This wall separates the low-voltage instrument compartment of a 12 kV panel from the breaker compartment behind it, and carries a plate with rails, miniature breakers and terminals, about 8 kg (6 kg of steel and 2 kg of devices). Heights are from the floor and depths from the frame's front: it fits between side sheets 796 mm apart, against the rear face, at depth 420 mm, of a floor flange that reaches from 1605 down to 1565 mm, and under a roof at 2208 mm whose side flanges hang down to 2170 mm. The plate's feet bear on its front face 250 mm to each side of the middle, at 1622.5 and 2157.5 mm, each under an M6 screw. The neighbours have holes for 4.8 mm rivets: in each side sheet at depth 403 mm, 1680 and 2100 mm up, and 200 mm to each side of the middle in the floor flange, at 1579 mm, and in the roof, at depth 403 mm. The wall is lowered in with the plate on, stands in indoor air with condensation, and 600 are made a year.

What matters here is a closed wall that can be dropped in with its equipment already mounted. One 2 mm coated sheet, 796 mm wide and 643 mm high, does that without a joint, but for small openings at its corners, which must be sealed. How it stands up to an internal arc is to be tested.

Its foot reaches down to 1565 mm and laps the floor's flange by the full 40 mm, where two rivets hold it. Flanges 32 mm deep turn forward at the sides and top, for rivets to the side sheets and roof. The side flanges run only from 1610 to 2166 mm: they begin 5 mm above the floor and end 4 mm under the roof's flanges, so they meet neither the floor as the wall comes down nor the roof as it is put on. Above and below them the sheet keeps its corners. Set back to the bends, it would be only 788 mm wide there, and would leave on each side a hole 4 mm wide and 5 mm high over the floor, and under the roof a slot 42 mm high, 4 mm wide at its foot and 2 mm wide beside the roof's flange. An arc's hot gas could pass them into the instrument compartment. The lower corners stand 0.5 mm off the side sheets, and the upper ones 0.5 mm off the roof's flanges, which come down beside them. Besides these gaps, a relief 4 mm wide and 2 mm high stays open at each end of the side flanges, a gap 2.5 mm wide and 2 mm high between each upper relief and the roof's flange, and a notch 2 mm wide and 4 mm high at each side right under the roof: all are to be filled with fire-resistant sealant from the front once the roof is on. Right in front of each lower corner the floor's own corner is notched, 4 by 4 mm, and opens to the breaker compartment below: the sealant must fill this notch too.

The equipment plate hangs on four M6 threads. Their collars are drawn 1.5 mm to the rear, which gives the screws more than the sheet's 2 mm and leaves the front flat under the plate's feet. The sheet is punched and folded.

The model, in FreeCAD:

```python
"""Instrument back."""

import FreeCAD as App
import Part
from FreeCAD import Vector
import math

X, Y, Z = Vector(1, 0, 0), Vector(0, 1, 0), Vector(0, 0, 1)
BOTH = (-1, 1)
RIVET_HOLE = 4.9
COLLAR_H = 1.5  # drawn round a tapped hole in sheet
WIDTH = 800
TOP = 2210  # of the roof
T = 2
HALF = WIDTH / 2
INNER = HALF - T
LIP, LIP_LINE = 32, 19  # flanges of partitions, and their rivet line
RIM = 40  # flanges of floor, sills, roof and instrument floor
LV_Z = 1605  # floor of the instrument compartment
GEAR_PLATE_W, GEAR_PLATE_H, GEAR_PLATE_FOOT, GEAR_PLATE_Z = 620, 510, 25, 1890
UNDER_ROOF = TOP - RIM - 2 * T  # where upright flanges end
CORNER_GAP = 0.5  # from the sheet's corners to the side sheets and the roof's flanges


def fold(x, y, turn, height, span, t):
    """A flange with its bend, turned up at the edge of a sheet that lies on z = 0. It faces +x before the turn; the inside radius is one thickness."""
    def at(px, pz):
        return Vector(px, -span / 2, pz)

    def bend(r):
        k = r * math.sqrt(0.5)
        return Part.Arc(at(-2 * t, 2 * t - r), at(-2 * t + k, 2 * t - k), at(-2 * t + r, 2 * t)).toShape()

    section = Part.Wire([
        bend(2 * t),
        Part.makeLine(at(0, 2 * t), at(0, height)),
        Part.makeLine(at(0, height), at(-t, height)),
        Part.makeLine(at(-t, height), at(-t, 2 * t)),
        bend(t),
        Part.makeLine(at(-2 * t, t), at(-2 * t, 0)),
    ])
    flange = Part.Face(section).extrude(Vector(0, span, 0))
    return flange.transformed(App.Placement(Vector(x, y, 0), App.Rotation(Z, turn)).toMatrix())


# The sheet lies on z = 0 with its foot on y = 0 and its flanges toward +z
foot = LV_Z - RIM
length = TOP - T - foot
low, high = LV_Z + 5 - foot, UNDER_ROOF - foot

half = INNER - 2 * T  # sheet is set back to the bends
sheet = Part.makeBox(2 * half, length - 2 * T, T, Vector(-half, 0, 0))
flanges = [fold(s * INNER, (low + high) / 2, 90 - 90 * s, LIP, high - low, T) for s in BOTH]
flanges.append(fold(0, length, 90, LIP, 2 * (INNER - 2 * T), T))

# Below and above the side flanges the sheet keeps its corners, but for a relief at each flange's end
corners = [
    Part.makeBox(2 * edge, y1 - y0, T, Vector(-edge, y0, 0))
    for edge, y0, y1 in ((INNER - CORNER_GAP, 0, low - T), (INNER - T - CORNER_GAP, high + T, length - 2 * T))
]

# Tapped holes with collars drawn on the sheet's far side
screws = [
    Vector(i * (GEAR_PLATE_W - 120) / 2, GEAR_PLATE_Z - foot + j * (GEAR_PLATE_H + GEAR_PLATE_FOOT) / 2, -COLLAR_H)
    for i in BOTH for j in BOTH
]
collars = [Part.makeCylinder((6 + T) / 2, COLLAR_H, p) for p in screws]
holes = [Part.makeCylinder(6 / 2, T + COLLAR_H, p) for p in screws]

# Rivets through both side sheets
holes += [
    Part.makeCylinder(RIVET_HOLE / 2, 10, Vector(s * HALF, z - foot, LIP_LINE), X * -s)
    for s in BOTH for z in (1680, 2100)
]
# Rivets along the foot and the roof
for x in (-200, 200):
    holes.append(Part.makeCylinder(RIVET_HOLE / 2, 10, Vector(x, 14, 2 * T), Z * -1))
    holes.append(Part.makeCylinder(RIVET_HOLE / 2, 10, Vector(x, TOP - foot, LIP_LINE), Y * -1))

result = sheet.multiFuse(flanges + corners + collars).removeSplitter().cut(holes).removeSplitter()
Part.show(result)
```
